- Holds plastic hull panels to a metal frame, on a vehicle that dives to 6,000 m.
- The frame has M10 threads, through 10 mm of metal at the thinnest.
- From the metal's face, the panel is 43 mm thick under the bolt's head. Typical panel holes are 19 mm.
- The panel shrinks 0.75% at depth and must slide up to 2.3 mm sideways without loosening the bolt.
- The head lies in a recess 50 mm across and is turned by a socket wrench.
- Worst load: a 73 kg keel panel at 2 g. It hangs on three bolts, and the one that is alone on its side carries half, about 720 N sideways.
- Keel bolts screw into lugs on the frame. The panel has room around each lug, so there it bears on the bolt only from 15 to 43 mm off the metal.
- Yearly need: 288. Seawater, and repeated removal.

An ordinary screw would clamp the plastic, then lose its grip as the plastic shrank. This bolt has a 14 mm shoulder, 43 mm long, that tightens against metal. The panel is trapped below the head but free to move.

In a 19 mm hole the shoulder allows 2.5 mm each way. The 30 mm flange still overlaps the hole's edge by 3 mm when the panel has moved that far.

Spread evenly over the plastic of a keel panel, the side load acts 29 mm from the metal: 720 N × 29 mm = 21 N m. With 8 kN of preload, the ring-shaped seat stays closed only up to about 21 N m, which leaves nothing to spare. So the bolt is tightened to 10 kN, which keeps the seat closed up to about 26 N m. That preload puts 209 MPa in the 7.8 mm thread relief, and tightening adds twist. Annealed 316 may yield at 205 MPa, so the bar must be cold-drawn.

It is turned from cold-drawn stainless 316 with a proof stress of at least 450 MPa, and blackened. A 15 mm hexagon leaves room for a socket in the recess. The threaded end, with its relief, is 12 mm long.

The part in build123d (millimetres):

```python
"""Panel bolt. Its shoulder is tightened against metal, so the plastic under its head may shrink and slide.

The underside of the head is at z = 0, and the metal's face at z = -43.
"""

from build123d import *

CAVITY = 250  # half the width of the frame
RECESS_FLOOR = 293
PIN_D, PIN_L, PIN_THREAD, PIN_HEAD = 14, RECESS_FLOOR - CAVITY, 12, (30, 3, 9)  # the head: across, flange, height


def outline(points, plane=Plane.XY):
    """A face through these corners; a third number reaches its corner by an arc of that radius."""
    with BuildSketch(plane) as sketch:
        with BuildLine():
            for a, b in zip(points, points[1:] + points[:1]):
                if len(b) > 2:
                    RadiusArc(a[:2], b[:2], b[2])
                else:
                    Line(a[:2], b)
        make_face()
    return sketch.sketch


def turned(points):
    """Adds the solid of revolution of these (radius, z) corners to the part being built."""
    revolve(outline(points, Plane.XZ), Axis.Z)


def stud(m, pitch, shoulder, length):
    """The corners of a threaded end below a shoulder, with its lead-in and relief."""
    root, relief = m / 2 - round(0.73 * pitch, 1), round(1.65 * pitch, 1)
    return [(0, shoulder - length), (root, shoulder - length), (m / 2, shoulder - length + m / 2 - root), (m / 2, shoulder - relief), (root, shoulder - relief), (root, shoulder)]


PANEL_BOLT_PROFILE = [*stud(10, 1.5, -PIN_L, PIN_THREAD), (PIN_D / 2 - 0.3, -PIN_L), (PIN_D / 2, 0.3 - PIN_L), (PIN_D / 2, 0), (PIN_HEAD[0] / 2, 0), (PIN_HEAD[0] / 2, PIN_HEAD[1]), (9, PIN_HEAD[1]), (9, PIN_HEAD[2]), (0, PIN_HEAD[2])]
PANEL_BOLT_KEY = 15

with BuildPart() as bolt:
    turned(PANEL_BOLT_PROFILE)
    with BuildSketch(Plane.XY.offset(PIN_HEAD[1])):
        Circle(PIN_HEAD[0] / 2)
        RegularPolygon(PANEL_BOLT_KEY / 2, 6, major_radius=False, mode=Mode.SUBTRACT)
    extrude(amount=PIN_HEAD[2], mode=Mode.SUBTRACT)

result = bolt.part
```
